- Closes the rod end of an electric cylinder, and guides and wipes the rod.
- Datum: the joint face with the barrel, on the axis; plus is outward.
- Barrel: 76 mm square with 6 mm chamfers, bore 63, M8 threads 24 deep at (±28.25, ±28.25).
- Rod: 35 mm, in a bought bush 39 x 20 long and a wiper 45 x 7.
- Fully retracted, the rod's end lies at +22. Above it follow a 35 mm collar and a nut 37 across its corners, which must have room.
- At the other end of travel the piston stops at -20, against a 10 mm thick buffer ring of 55 outside diameter carried by this part.
- A cover plate lies on the outer end at +60, held by four M4 screws on a 30 radius.
- Force up to 5.4 kN along the axis. 600 a year.

Bush, wiper and barrel must share one axis, so their seats are bored in one block. It is milled from 76 mm square bar in 6061-T6 and anodised, and its chamfers match the barrel's.

A 62.7 mm spigot enters the 63 mm bore by 10 mm and centres the cap; its end face carries the buffer. From there outward come a 2 mm land that stops the bush, the bush seat up to +12 and the wiper seat up to +19. A 48 mm well fills the rest. The retracted rod's end stops 3 mm above the well's floor, and the nut has 5.5 mm all round.

The four screw holes are counterbored 35 deep. That leaves 25 mm under the heads, so M8 x 45 screws reach 20 mm into the barrel. At 5.4 kN each carries 1.35 kN. The four M4 threads lie between the counterbores, clear of the well.

CAD program (CadQuery, mm):

```python
"""Front cap."""

import cadquery as cq

BARREL_SQ = 76
BARREL_BORE = 63
BARREL_CHAMFER = 6
PORTS = [(x * 28.25, y * 28.25) for x in (-1, 1) for y in (-1, 1)]  # ISO 15552, size 63
PORT_GRIP = 25
CAP_H = 60
CAP_SPIGOT = 10
CAP_BORE = 36
CAP_WELL_D, CAP_WELL = 48, 41  # takes the rod's stud and nut in the overtravel
BUSH_D, BUSH_L, WIPER_D, WIPER_T = 39, 20, 45, 7
WIPER_AT = CAP_H - CAP_WELL - WIPER_T
CAP_SCREWS = [(30, 0), (0, 30), (-30, 0), (0, -30)]
LEAD_IN = 0.5


def bore(d, mouth, floor):
    """Round cutter for a bore with its lead-in chamfer."""
    r = d / 2
    return (
        cq.Workplane("XZ")
        .polyline([(0, floor), (r, floor), (r, mouth - LEAD_IN), (r + LEAD_IN, mouth), (0, mouth)])
        .close()
        .revolve(360, (0, 0, 0), (0, 1, 0))
    )


cap = (
    cq.Workplane("XY")
    .rect(BARREL_SQ, BARREL_SQ)
    .extrude(CAP_H)
    .edges("|Z")
    .chamfer(BARREL_CHAMFER)
    .faces("<Z")
    .workplane()
    .circle((BARREL_BORE - 0.3) / 2)
    .extrude(CAP_SPIGOT)
    .faces("<Z")
    .edges()
    .chamfer(LEAD_IN)
    .faces(">Z")
    .workplane()
    .hole(CAP_BORE)
    .cut(bore(CAP_WELL_D, CAP_H, WIPER_AT + WIPER_T))
    .cut(bore(WIPER_D, WIPER_AT + WIPER_T, WIPER_AT))
    .cut(bore(BUSH_D, WIPER_AT, WIPER_AT - BUSH_L))
)

cap = (
    cap.faces(">Z")
    .workplane(origin=(0, 0, CAP_H))
    .pushPoints(PORTS)
    .cboreHole(9, 14, CAP_H - PORT_GRIP)
    .pushPoints(CAP_SCREWS)
    .hole(4, 10)  # tapped M4
)

result = cap
```
